In a track tensioner, an M16 screw pushes a spring, and the spring pushes the idler. This piece sits between screw and spring; 300 a year.

Take the spring's rear end as datum, on the spring's axis. The spring is 32 outside and 22 inside, and 85 long as set. Its front end stands on the idler's slide. When the track pulls the idler back, the slide may move 4 mm and must then meet a solid stop, with up to 6.3 kN. The stop has to follow the screw as the track is adjusted.

Behind the datum the piece moves in a yoke 33 wide, whose floor leaves it 16 mm when the screw is right back. The screw must stay fast in it when turned. Wet, gritty surroundings.

The stop has to move with the spring's seat, so one piece does both jobs: a head for the spring and a stem inside it. It is turned from S235 bar and zinc plated.

The stem is 21 in diameter, which leaves 0.5 mm a side in the spring and also keeps the coils straight. It is 81 long. With the spring at 85, the slide moves 4 mm and then meets it. A 2 mm chamfer at the tip leads it into the coils.

The head is 32 across, as wide as the spring, with 0.5 mm a side in the yoke. It is 16 long, which holds the whole of an M16 thread 15 deep. The thread is blind, which does not hold the screw by itself: a medium threadlocker keeps it fast when it is turned.

The tap drill runs a little into the stem and leaves a ring of 21 by 14. There 6,300 / 192 = 33 MPa, far below yield.

The part in FreeCAD (millimetres):

```python
"""Recoil stem."""

import math

import FreeCAD as App
import Part
from FreeCAD import Vector

PITCH = {3: 0.5, 4: 0.7, 5: 0.8, 6: 1, 8: 1.25, 10: 1.5, 12: 1.75, 16: 2}  # ISO 261 coarse
CORE = {3: 2.5, 4: 3.3, 5: 4.2, 6: 5, 8: 6.8, 10: 8.5, 12: 10.2, 16: 14}  # tap drills
LEAD = 0.5  # lead-in chamfers
RECOIL = 4
RECOIL_D = 32
RECOIL_L = 85
STEM_D = 21
STEM_HEAD_L = 16
STEM_THREAD = 15


def drill_depth(d, thread):
    """Depth of the tap drill's full diameter under a blind thread."""
    return thread + 1.5 * PITCH[d] + 0.1


def drill_point(d, angle=118):
    return d / 2 / math.tan(math.radians(angle / 2))


def blind_thread(d, thread):
    """What tap drill and tap take out, downward from z = 0."""
    deep = drill_depth(d, thread)
    point = drill_point(CORE[d])
    tap = Part.makeCylinder(d / 2, thread, Vector(0, 0, -thread))
    drill = Part.makeCylinder(CORE[d] / 2, deep, Vector(0, 0, -deep))
    cone = Part.makeCone(0, CORE[d] / 2, point, Vector(0, 0, -deep - point))
    return tap.multiFuse([drill, cone]).removeSplitter()


tip = RECOIL - RECOIL_L
shaft = Part.makeCylinder(STEM_D / 2, -tip, Vector(0, 0, tip))
shaft = shaft.makeChamfer(2, [e for e in shaft.Edges if e.BoundBox.ZMax < tip + 0.01])
head = Part.makeCylinder(RECOIL_D / 2, STEM_HEAD_L)
head = head.makeChamfer(LEAD, [e for e in head.Edges if isinstance(e.Curve, Part.Circle)])
stem = head.fuse(shaft).removeSplitter()
stem = stem.cut(blind_thread(16, STEM_THREAD).translated(Vector(0, 0, STEM_HEAD_L)))

result = stem
Part.show(result)
```
